Behind a robot's tool flange, a reducer is driven by a short shaft with a mitre gear on its inner end. I'd like a carrier for that shaft's two bearings which goes into the aluminium fork as a unit. Depths are from the reducer's mounting face into the fork.

The fork has a 49 mm recess with its floor at 12 mm, four M3 threads there on a 39 mm circle, and a 30 mm bore going on inward. The reducer's spigot reaches in to 4.5 mm. The bearings are 10 × 22 × 6 mm. One spans 8.5 to 14.5 mm, the other 27.5 to 33.5 mm, and the gear's shim rests on the second. Inner rings are pressed on the shaft. Between them the bearings must hold the shaft endwise in both directions.

The gear pushes with about 180 N at 5,000 rpm, in grease and warm. 300 a year.

Both bearings press towards each other against a wall between them. In the fork itself the inner seat would lie behind that wall, out of a tool's reach from the front. A separate sleeve can be bored from both ends.

I turn it from steel C45 and grind the seats and the outside. Steel grows with the bearings: an aluminium seat 60 K warmer would open by about 22 × 11 × 10⁻⁶ × 60 = 0.015 mm more.

The sleeve is 25 mm long. Each end has a 22 mm seat, 6 mm deep, and the 19 mm bore between them leaves a 13 mm wide shoulder. Outside, 29.98 mm fits the fork's bore closely.

The flange is 46.8 mm across and 3.5 mm thick. With 3 mm screw heads on it, 1 mm remains to the reducer's spigot.

The part in CadQuery (millimetres):

```python
"""Input sleeve. z is 0 at the reducer's mounting face and points out of the fork, so depths into the fork are negative."""

import cadquery as cq

TIGHT = 0.02
CLEARANCE = {3: 3.4, 4: 4.5, 5: 5.5, 6: 6.6, 8: 9, 10: 11, 12: 13.5}
SHIM = 0.5

J6_SEAT = -126
CROSS = -72
SMALL_MITRE_BACK = 20
SLEEVE = 30
SLEEVE_FROM = SMALL_MITRE_BACK + SHIM
INPUT_SEAT = J6_SEAT + 12  # the recess's floor; like J6_SEAT, the reducer's mounting face, it is measured from the centre of the robot's wrist
J6_BEARINGS = (J6_SEAT - CROSS + SLEEVE_FROM, -14.5)
INPUT_FLANGE = J6_BEARINGS[1] + 6  # the flange's outer face, from the reducer's mounting face

start = J6_BEARINGS[0]
seat = J6_SEAT - INPUT_SEAT
sleeve = (SLEEVE - TIGHT) / 2
flange = 46.8 / 2
bearing = 22 / 2
bore = 19 / 2
edge = 0.3  # chamfer on every sharp edge

# half section: up the outside, then down the bore
profile = [
    (sleeve - edge, start),
    (sleeve, start + edge),
    (sleeve, seat),
    (flange - edge, seat),
    (flange, seat + edge),
    (flange, INPUT_FLANGE - edge),
    (flange - edge, INPUT_FLANGE),
    (bearing + edge, INPUT_FLANGE),
    (bearing, INPUT_FLANGE - edge),
    (bearing, J6_BEARINGS[1]),
    (bore + edge, J6_BEARINGS[1]),
    (bore, J6_BEARINGS[1] - edge),
    (bore, start + 6 + edge),
    (bore + edge, start + 6),
    (bearing, start + 6),
    (bearing, start + edge),
    (bearing + edge, start),
]
body = cq.Workplane("XZ").polyline(profile).close().revolve(360, (0, 0, 0), (0, 1, 0))

# flange screws
result = (
    body.copyWorkplane(cq.Workplane("XY", origin=(0, 0, INPUT_FLANGE)))
    .polarArray(39 / 2, 45, 360, 4)
    .circle(CLEARANCE[3] / 2)
    .cutBlind(-4)
)
```
